When a motorised scaffold's batteries are flat, its wheel brake is freed by hand, and this piece lengthens the brake's short lever up to where fingers can reach it. The lever is 16 mm wide and flat, with M4 threads 73 and 88 mm from its pivot, and swings from 20 to 5 degrees off upright. The handle must pass a slot 6 mm wide and 70 mm long in a floor 160 mm above the pivot, and end below the roof of the hand space, 224 mm above the pivot; take a pull of 100 N at its end, dusty rooms, and 200 pieces a year.

Fingers need something to push above the floor at both ends of the swing. With its end 190 mm from the pivot, the handle shows about 20 mm at 20 degrees and 29 mm at 5 degrees. Upright it would still end 34 mm below the roof.

It is a flat strip of S235, 16 mm wide like the lever and 3 mm thick, which leaves 1.5 mm on each side in the slot. The pull of 100 N acts 102 mm beyond the upper screw, so the strip sees 10.2 Nm there; with the hole deducted that is 82 MPa.

Two 4.5 mm holes, 15 mm apart, fix it to the lever; a single screw would let it pivot. All corners have a 6 mm radius, since it is worked by bare fingers. It is laser-cut with no bends, then tumbled and zinc plated.

CAD program (build123d, mm):

```python
"""Release handle. Brings the brake's lever up into the inner hand pocket, so that the scaffold can be pushed without power. Origin on the lever's pivot; +x is up when the handle stands upright."""

from build123d import *

SHEET = 2
CLEAR = {3: 3.4, 4: 4.5, 5: 5.5, 6: 6.6, 8: 9}                       # ISO 273 clearance holes
RELEASE_SCREWS, RELEASE_REACH, RELEASE_W, RELEASE_T = (73, 88), 190, 16, 3                    # screws and end from the pivot; width, thickness
Z = Vector(0, 0, 1)


def outline(*corners):
    """A polygon through (x, y) or (x, y, corner radius)."""
    with BuildSketch() as sketch:
        with BuildLine():
            Polyline(*[c[:2] for c in corners], close=True)
        make_face()
        for x, y, radius in (c for c in corners if len(c) == 3):
            fillet(sketch.vertices().sort_by_distance((x, y, 0))[0], radius)
    return sketch.sketch


def along_z(sketch, z0, z1, mode=Mode.ADD):
    """Extrudes an (x, y) sketch from z0 to z1."""
    extrude(Plane.XY.offset(z0) * sketch, z1 - z0, dir=Z, mode=mode)


def at(point, way=Z, x_dir=None):
    """A place whose z axis points along way."""
    return Plane(point, x_dir=x_dir, z_dir=way).location


def holes(d, points, way, reach=2 * SHEET + 1):
    """Round holes along way, reaching to both sides of each point."""
    with Locations(*[at(p, way) for p in points]):
        Cylinder(d / 2, 2 * reach, mode=Mode.SUBTRACT)


foot = RELEASE_SCREWS[0] - RELEASE_W / 2
with BuildPart() as handle:
    along_z(outline(*[(x, y, 6) for x, y in ((foot, -RELEASE_W / 2), (RELEASE_REACH, -RELEASE_W / 2), (RELEASE_REACH, RELEASE_W / 2), (foot, RELEASE_W / 2))]), -RELEASE_T, 0)
    holes(CLEAR[4], [(x, 0, 0) for x in RELEASE_SCREWS], Z)

result = handle.part
```
